A ring magnet pulls this part along its axis to clamp a clutch, with up to 8.9 kN. Heights count from the magnet's pole face. The inner pole ends at 99 mm diameter; the outer pole runs from 131 to 157 mm. The part slides on a non-magnetic guide, 73.9 mm across, and rests against that guide's collar at height 15 when released. It must travel at least 2.5 mm and stop 0.3 mm from the poles. Its rim carries a nut with an M150 × 1.5 thread, 6 mm long, which transmits the pull. Two 6 mm pins, opposite each other at radius 44 mm, keep it from turning. Four 7.8 mm sprung pins, 45° to either side of these at radius 43 mm, push it back. Splashed oil surrounds it. 400 are needed a year.

The flux crosses this ring from inner to outer pole, so it needs magnetic steel and enough section. I turn it from annealed S235, 12 mm thick. At 99 mm diameter that gives π × 99 × 12 = 3,730 mm², against about 3,400 mm² of inner pole facing it. Below the collar at 15 mm, 3 mm remain: 2.7 mm of travel and the 0.3 mm gap.

The 74 mm bore has 0.1 mm of play on the guide. Two 6.2 mm holes slide over the pins. The rim is 150 mm across for the nut's thread, with chamfers of 1 mm on the pole side and 1.5 mm on the far side, where the nut starts. The pole face is flat where the sprung pins push.

The model, in CadQuery:

```python
"""Armature. z = 0 is its own face on the pole side, 3 mm above the magnet's pole face when released; +z points away from the magnet."""

import cadquery as cq

EDGE = 0.5
CHAMFER = 1
GUIDE_D = 74
ARMATURE_T = 12
THREAD_D = 150
THREAD_CHAMFER = 1.5
DOWELS, DOWEL_R, DOWEL_ANGLE, DOWEL_CLEAR = 2, 44, -36, 6.2

smallest = cq.selectors.RadiusNthSelector(0)
largest = cq.selectors.RadiusNthSelector(-1)

armature = (
    cq.Workplane("XY")
    .circle(THREAD_D / 2)
    .circle(GUIDE_D / 2)
    .extrude(ARMATURE_T)
)
armature = armature.faces("<Z").edges(largest).chamfer(CHAMFER)
armature = armature.faces(">Z").edges(largest).chamfer(THREAD_CHAMFER)
armature = armature.edges(smallest).chamfer(EDGE)

armature = (
    armature.faces(">Z")
    .workplane(origin=(0, 0, 0))
    .polarArray(DOWEL_R, DOWEL_ANGLE, 360, DOWELS)
    .hole(DOWEL_CLEAR)
)
armature = armature.faces(">Z").edges(smallest).chamfer(EDGE)

result = armature
```
